This piece closes the top and both ends of a palletizing robot's hollow forearm. A separate flat strip closes most of the underside.

Two steel side plates stand 100.5 mm apart inside. Their outline is a band drawn tight round three circles. With the elbow pin as origin and x toward the wrist, these are: radius 120 at (0, 30), radius 50 at (1425, 0) and radius 62 at (−285, 0). The piece follows that outline and joins both plates.

Grease extensions, 9 mm across flats, come out radially from the pin at x −285, 135° up from the x axis, and from the pin at x 1425, at 80°.

The forearm is 210 mm deep at the elbow. It bends there with 2.9 kN m in normal work and about 15 kN m in an emergency stop. We build 300 forearms a year.

One continuous strip avoids cross welds on the face that the load puts in tension. It is laser-cut from 4.76 mm S235 sheet and rolled round the wrist end, the crown and the tail, with straight runs between.

The strip is 100.5 mm wide and fits between the side plates, so each edge lies in a seam. It turns 20 mm onto the straight underside at both ends. The joints with the belly strip therefore fall on flat metal, clear of the rolled ends.

As a check I let the top and bottom skins carry the bending alone: 15 kN m over 205 mm is 73 kN, and on 478 mm² that is 153 MPa. The side plates lower this further.

Two 13.5 mm holes let the grease extensions through with room for their hexagons.

CAD program (FreeCAD, mm):

```python
"""Forearm back."""

import math
import FreeCAD as App
import Part
from FreeCAD import Vector


def sin(angle):
    return math.sin(math.radians(angle))


def cos(angle):
    return math.cos(math.radians(angle))


def polar(radius, angle, start=(0, 0)):
    return (start[0] + radius * cos(angle), start[1] + radius * sin(angle))


def heading(a, b):
    return math.degrees(math.atan2(b[1] - a[1], b[0] - a[0]))


T5 = 4.76
CLEAR = {3: 3.4, 4: 4.5, 5: 5.5, 6: 6.6, 8: 9, 10: 11, 12: 13.5, 16: 17.5, 20: 22}
RATIO = 6
FOREARM = 1425
TAIL = FOREARM / (RATIO - 1)
FOREARM_HALF, BELLY_LAP = 55, 20
FOREARM_ROUNDS = [((FOREARM, 0), 50), ((0, 30), 120), ((-TAIL, 0), 62)]  # wrist end, crown, tail
FOREARM_NIPPLES = [(-TAIL, 135), (0, 270), (FOREARM, 80)]  # place and direction at the tail, elbow and wrist pins; the elbow's comes out through the belly strip


def tangent_angles(circles):
    """The outward directions of the straights that join circles, taken anticlockwise."""
    return [heading(a, b) - math.degrees(math.acos((r - s) / math.dist(a, b))) for (a, r), (b, s) in zip(circles, circles[1:] + circles[:1])]


def band_face(circles, grow=0):
    """The face inside a band laid round circles, given as (centre, radius)."""
    angles, edges = tangent_angles(circles), []
    for k, (centre, radius) in enumerate(circles):
        following, size = circles[(k + 1) % len(circles)]
        start, sweep_angle = angles[k - 1], (angles[k] - angles[k - 1]) % 360
        first, middle, last = [Vector(*polar(radius + grow, start + sweep_angle * f, centre), 0) for f in (0, 0.5, 1)]
        edges.append(Part.Arc(first, middle, last).toShape())
        edges.append(Part.LineSegment(last, Vector(*polar(size + grow, angles[k], following), 0)).toShape())
    return Part.Face(Part.Wire(edges))


def forearm_belly():
    """The two ends of the forearm's straight underside."""
    angle = tangent_angles(FOREARM_ROUNDS)[-1]
    return [polar(radius, angle, centre) for centre, radius in (FOREARM_ROUNDS[-1], FOREARM_ROUNDS[0])]


tail, tip = forearm_belly()
width = 2 * (FOREARM_HALF - T5)

# one strip, rolled round both ends and over the crown
back = band_face(FOREARM_ROUNDS).extrude(Vector(0, 0, width))
back = back.cut(band_face(FOREARM_ROUNDS, -T5).extrude(Vector(0, 0, width)))
gap = Part.makeBox(math.dist(tail, tip) - 2 * BELLY_LAP, 4 * T5, width, Vector(BELLY_LAP, -2 * T5, 0))
belly = App.Placement(Vector(*tail, 0), App.Rotation(Vector(0, 0, 1), heading(tail, tip)))
back = back.cut(gap.transformed(belly.toMatrix()))
back.translate(Vector(0, 0, -width / 2))

for x, angle in FOREARM_NIPPLES[::2]:
    back = back.cut(Part.makeCylinder(CLEAR[12] / 2, 70, Vector(x, 0, 0), Vector(*polar(1, angle), 0)))

result = back
Part.show(result)
```
